Design the upper housing of a bench reagent dispenser, at most 220 mm high, that covers drives and mains wiring and carries the console. Coordinates run from the instrument's front edge (x), middle (y) and bench (z). It stands on a deck at z 77 and swings on two 12 mm wide hinge leaves at y ±150, x 313, each with one M3 screw 10 mm above the deck; M3 nuts in steel ears, faces at y ±169, hold it shut at x 162, z 90. Through its front pass a carrier's arm with its lever (y -150 to 36, up to z 90.5), the pump (y 37 to 102, up to z 185) and a sliding cover with a 3 mm top (y -1 to 116, top at z 203). The cover's guide hangs at z 200 from (155, -7), (270, -7) and (270, 92). The console, 153 x 98 x 2.28 mm, tilts 25° about (212, -106.5, 174), with M3 studs at ±70, ±42.5. A connector panel, 280 mm wide, ends at z 130. Yearly need: 1,000; wiped with ethanol.

This shape combines large openings with a sloping recess, so it is injection moulded: flame-retardant ABS, 3 mm thick, with 2° of draft on the walls. A side core forms the front opening.

The arm's slot ends at z 92.5, 2 mm above the arm. Beside it the pump's opening runs from y 35 to 117. A slit leaves the sliding cover's top 0.6 mm above and below. The rear notch is 268 mm wide and ends at z 125, so the hood overlaps the connector panel's edges by 5 to 6 mm.

The console lies flush in a recess on a 3 mm ledge. The ledge's 140 x 90 mm window has its corners filled, which gives the studs their seats.

Ribs 12.8 mm apart keep each hinge leaf from turning on its single screw. Pads behind the side screws fill the gap to the steel ears, so tightening does not pull the walls in. The eight screw and stud holes point in several directions and are drilled after moulding.

The part in build123d (millimetres):

```python
"""Hood."""

import functools
import math
from build123d import *

SIDE = 169
HOOD_SCREW = (162, 90)
DECK_Z = 77
WALL = 3
HOOD_X, HOOD_HALF, HOOD_DRAFT, HOOD_CORNER, HOOD_EDGE = (135, 313), 173, 2, 11, 7
CROWN_X, CROWN_Z, CROWN_R = 222, 214.5, 1100
SLOPE, CONSOLE_AT, CONSOLE = 25, (212, -106.5, 174), (153, 98)
SCOOP_FOOT, SCOOP_RIM = -52, (-8, -30)  # y where the console's wall starts; where it ends, at the front and the rear
SLOT_Y, SLOT_TOP = -157.5, 92.5  # for the carrier's arm
GATE_Y, NOTCH_HALF, NOTCH_TOP = (35, 117), 134, 125  # the pump's opening; the notch round the connectors
FILM = 0.28
PANE = 0.5
PLATE = 1.5
OVERLAY = FILM + PANE  # one closed laminate: the film spans the keys, the clear pane the display
CONSOLE_STUDS = [(u, v) for u in (-70, 70) for v in (-42.5, 42.5)]
HINGE_Y = 150
HINGE_W = 12
LEAF_SCREW = 10
COVER_AT = (124, -1, 203)
GUIDE_T = 5
GUIDE_Z, GUIDE_SCREWS = COVER_AT[2] - WALL - GUIDE_T, [(155, -7), (270, -7), (270, 92)]
CLEAR = {3: 3.4, 4: 4.5}
X, Y, Z = Vector(1, 0, 0), Vector(0, 1, 0), Vector(0, 0, 1)
BASE = (Align.CENTER, Align.CENTER, Align.MIN)
CUT = Mode.SUBTRACT


def tan(degrees):
    return math.tan(math.radians(degrees))


def facing(at, way, x=None):
    """A place at a point, with its z along way."""
    return Plane(origin=at, x_dir=x, z_dir=way).location


def patch(xs, ys, r=0, mode=Mode.ADD):
    with Locations((sum(xs) / 2, sum(ys) / 2)):
        w, h = abs(xs[1] - xs[0]), abs(ys[1] - ys[0])
        RectangleRounded(w, h, r, mode=mode) if r else Rectangle(w, h, mode=mode)


def outline(points, mode=Mode.ADD):
    """A polygon of (x, y), or (x, y, corner radius)."""
    face = Face(Wire.make_polygon([p[:2] for p in points]))
    for p in points:
        if len(p) > 2:
            face = face.fillet_2d(p[2], [face.vertices().sort_by_distance((*p[:2], 0))[0]])
    add(face if face.normal_at().Z > 0 else -face, mode=mode)


CONSOLE_PLACE = Location(CONSOLE_AT, (0, -SLOPE, 0))  # on the film's face; x runs up the slope
CONSOLE_SEAT, CONSOLE_WINDOW = Plane(CONSOLE_PLACE).offset(-OVERLAY - PLATE), (140, 90)
LEAF_PLACES = [Location((HOOD_X[1], s * HINGE_Y, DECK_Z), (0, -HOOD_DRAFT, 0)) for s in (-1, 1)]
HOOD_SCREW_Y = HOOD_HALF - (HOOD_SCREW[1] - DECK_Z) * tan(HOOD_DRAFT)


def crown(x):
    return CROWN_Z - (x - CROWN_X) ** 2 / (2 * CROWN_R)


@functools.cache
def hood_body(inset):
    """The hood's outside, or what lies inset from it: a drafted block under a crowned top that falls to the console."""
    sections = []
    for x in range(HOOD_X[0] - 8, HOOD_X[1] + 12, 8):
        top = crown(x) - inset
        fall = top - (CONSOLE_AT[2] + (x - CONSOLE_AT[0]) * tan(SLOPE) - inset / math.cos(math.radians(SLOPE)))
        low = top - 2 * math.log1p(math.exp(fall / 2))
        share = max(x - HOOD_X[0], 0) / (HOOD_X[1] - HOOD_X[0])
        foot, rim = SCOOP_FOOT + 0.75 * inset, SCOOP_RIM[0] + (SCOOP_RIM[1] - SCOOP_RIM[0]) * share**3 + 0.75 * inset
        wall = Edge.make_bezier((x, foot, low), (x, foot + 0.62 * (rim - foot), low), (x, rim - 0.55 * (rim - foot), top), (x, rim, top))
        rest = Wire.make_polygon([(x, rim, top), (x, 200, top), (x, 200, 0), (x, -200, 0), (x, -200, low), (x, foot, low)], close=False)
        sections.append(Wire([wall, *rest.edges()]))
    with BuildPart() as body:
        with BuildSketch(Plane.XY.offset(DECK_Z)):
            patch((HOOD_X[0] + inset, HOOD_X[1] - inset), (inset - HOOD_HALF, HOOD_HALF - inset), HOOD_CORNER + 3 - inset)
        extrude(amount=150, taper=HOOD_DRAFT)
        add(Solid.make_loft(sections), mode=Mode.INTERSECT)
        tops = body.faces().filter_by(GeomType.BSPLINE).edges()
        fillet([e for e in body.faces().filter_by(lambda f: f.geom_type != GeomType.BSPLINE).edges() if e in tops], HOOD_EDGE - inset)
    return body.part


def hood_openings():
    """The front opening for pump, cover and carrier arm; the rear notch."""
    top, slit = COVER_AT[2] + 0.6, COVER_AT[1] - 1
    with BuildPart() as front:
        with BuildSketch(Plane.YZ.offset(HOOD_X[0] + 12)):
            outline([(SLOT_Y, DECK_Z), (GATE_Y[1], DECK_Z), (GATE_Y[1], top, 8), (slit, top), (slit, top - WALL - 1.2), (GATE_Y[0], top - WALL - 1.2), (GATE_Y[0], SLOT_TOP), (SLOT_Y, SLOT_TOP)])
        extrude(amount=-60)
    with BuildPart() as rear:
        with BuildSketch(Plane.YZ.offset(HOOD_X[1] - 8)):
            outline([(-NOTCH_HALF - 1, DECK_Z), (NOTCH_HALF + 1, DECK_Z), (NOTCH_HALF, NOTCH_TOP, 4), (-NOTCH_HALF, NOTCH_TOP, 4)])
        extrude(amount=60)
    return front.part, rear.part


def hood_holes():
    """Drilled after moulding: the places of the holes' mouths, with z out of the hood."""
    sides = [facing((HOOD_SCREW[0], s * HOOD_SCREW_Y, HOOD_SCREW[1]), Y * s) for s in (-1, 1)]
    return sides + [p * facing((0, 0, LEAF_SCREW), X) for p in LEAF_PLACES] + [CONSOLE_PLACE * Pos(u, v, -OVERLAY - PLATE) for u, v in CONSOLE_STUDS]


def console_recess():
    with BuildPart() as recess:
        with BuildSketch(CONSOLE_SEAT):
            patch((-CONSOLE[0] / 2 - 1.2, CONSOLE[0] / 2 + 0.2), (-CONSOLE[1] / 2 - 0.4, CONSOLE[1] / 2 + 0.4), 3)
        extrude(amount=6, dir=Z)
    return recess.part


drilled = True

u, v = [c / 2 for c in CONSOLE]
with BuildPart() as room:
    add(hood_body(WALL))
    with BuildSketch(CONSOLE_SEAT.offset(-WALL)):  # the console's ledge
        patch((-u - 3.7, u + 1.8), (-v - 2.2, v + 2.2), 4)
    extrude(amount=6, dir=Z, mode=CUT)
    for x, y in GUIDE_SCREWS:  # bosses for the cover's guide
        with Locations((x, y, GUIDE_Z + GUIDE_T)):
            Cone(3.1, 3.4, 20, align=BASE, mode=CUT)
    for s in (-1, 1):  # pads that bear on the chassis' ears
        with Locations(Location((HOOD_SCREW[0], s * (SIDE + 2), HOOD_SCREW[1] + 8), (0.6 * s, 0, 0))):
            Box(10, 3.7, 30, mode=CUT)
with BuildPart() as hood:
    add(hood_body(0))
    add(room.part, mode=CUT)
    add(console_recess(), mode=CUT)
    with BuildSketch(CONSOLE_SEAT.offset(1)):
        Rectangle(*CONSOLE_WINDOW)
        chamfer(vertices(), 13)
    extrude(amount=6, dir=-Z, mode=CUT)
    for x, y in GUIDE_SCREWS:
        with Locations((x, y, GUIDE_Z + GUIDE_T)):
            Cone(1.2, 1.1, crown(x) - WALL - GUIDE_Z - GUIDE_T, align=BASE, mode=CUT)
    with BuildSketch(Plane.XY.offset(DECK_Z)):  # ribs beside the hinges
        for y in (s * HINGE_Y + k * (HINGE_W / 2 + 1.6) for s in (-1, 1) for k in (-1, 1)):
            patch((HOOD_X[1] - 2.5, HOOD_X[1] + 2.5), (y - 1.2, y + 1.2))
    extrude(amount=31, taper=0.6)
    add(hood_openings(), mode=CUT)
    if drilled:
        with Locations(*hood_holes()):
            Cylinder(CLEAR[3] / 2, 2 * WALL + 1, mode=CUT)

result = hood.part
```
